- This part sits in the moving head of an air-driven bellows and works as a valve: it caps a hollow rod, then frees it near the end of the stroke to signal reversal.
- Datum: the head's outer face. Its socket is tapped M16 x 1, 4.5 mm deep, in a 15 mm hole 6.1 mm deep. It narrows to 10 mm down to 8.2 mm, then to 7 mm for the rod.
- An O-ring of 7.5 mm bore and 1.5 mm cord lies in the 10 mm step. It must not rub on the rod or meet its end.
- The rod is 5.97 mm across and stands 18.5 mm high on the chamber's floor. Its last 1.5 mm tapers to 4.2 mm. A collar at its foot is 11 mm across and 3 mm high.
- The head moves from touching that floor to 14 mm away. The rod must open at 12 mm.
- Dry air to 7 bar, no lubricant, up to 90 C, 5 million cycles.
- 600 a year.

The O-ring would wear on the rod and be cut by its end, so a thin sleeve stands between them. PTFE slides dry on the rod and yields to the ring's pressure. The guide is turned from rod.

- The sleeve is 2 mm long with a 0.75 mm wall. The ring has (10 - 7.5)/2 = 1.25 mm of room for its 1.5 mm cord, so it presses the sleeve inward.
- The 6 mm bore is 0.03 mm free on the rod. It begins 5 mm below the face, so at 12 mm of travel it is 17 mm from the floor, where the rod's full diameter ends.
- A cone from 8 to 6 mm leads into the bore. At 14 mm of travel the rod's tip is still 1 mm inside the cone and finds its way back.
- A mouth 12 mm wide and 3.5 mm deep takes the collar, so the head can reach the floor.
- The M16 x 1 thread ends flush with the face, and a 2 mm slot turns it.

The model, in build123d:

```python
"""Pilot guide."""

from build123d import *

GUIDE_THREAD = (16, 1)
EDGE = 0.5  # lead-in chamfers
GUIDE_BORE, GUIDE_MOUTH, GUIDE_LEAD, GUIDE_TAP, GUIDE_H, GUIDE_SLOT = 6, (12, 3.5), (8, 5), 4.5, 6.1, (2, 1.5)
GROOVE_W = 2
PILOT_RING = 7.5


def turned(*points, mode=Mode.ADD):
    """Revolves an outline of (diameter, z) corners about z."""
    with BuildSketch(Plane.XZ) as outline:
        Polygon(*[(d / 2, z) for d, z in points], align=None)
    revolve(outline.sketch, Axis.Z, mode=mode)


def root(thread):
    """The diameter of an outside thread's relief."""
    return round(thread[0] - 1.5 * thread[1], 1)


def guide_outside():
    """From the thin sleeve, which the O-ring presses on the rod, to the thread's outer end."""
    d, nose = GUIDE_THREAD[0], root(GUIDE_THREAD)
    return [(PILOT_RING, -GUIDE_H - GROOVE_W), (PILOT_RING, -GUIDE_H), (nose, -GUIDE_H), (nose, -GUIDE_TAP - EDGE), (d, EDGE - GUIDE_TAP), (d, 0)]


def guide_mouth():
    """Room for the rod's collar, and the lead-in for its nose."""
    (d, depth), (wide, edge) = GUIDE_MOUTH, GUIDE_LEAD
    return [(d, 0), (d, -depth), (wide, -depth), (GUIDE_BORE, -edge)]


with BuildPart() as guide:
    turned(*guide_outside(), *guide_mouth(), (GUIDE_BORE, -GUIDE_H - GROOVE_W))
    Box(2 * GUIDE_THREAD[0], GUIDE_SLOT[0], 2 * GUIDE_SLOT[1], mode=Mode.SUBTRACT)

result = guide.part
```
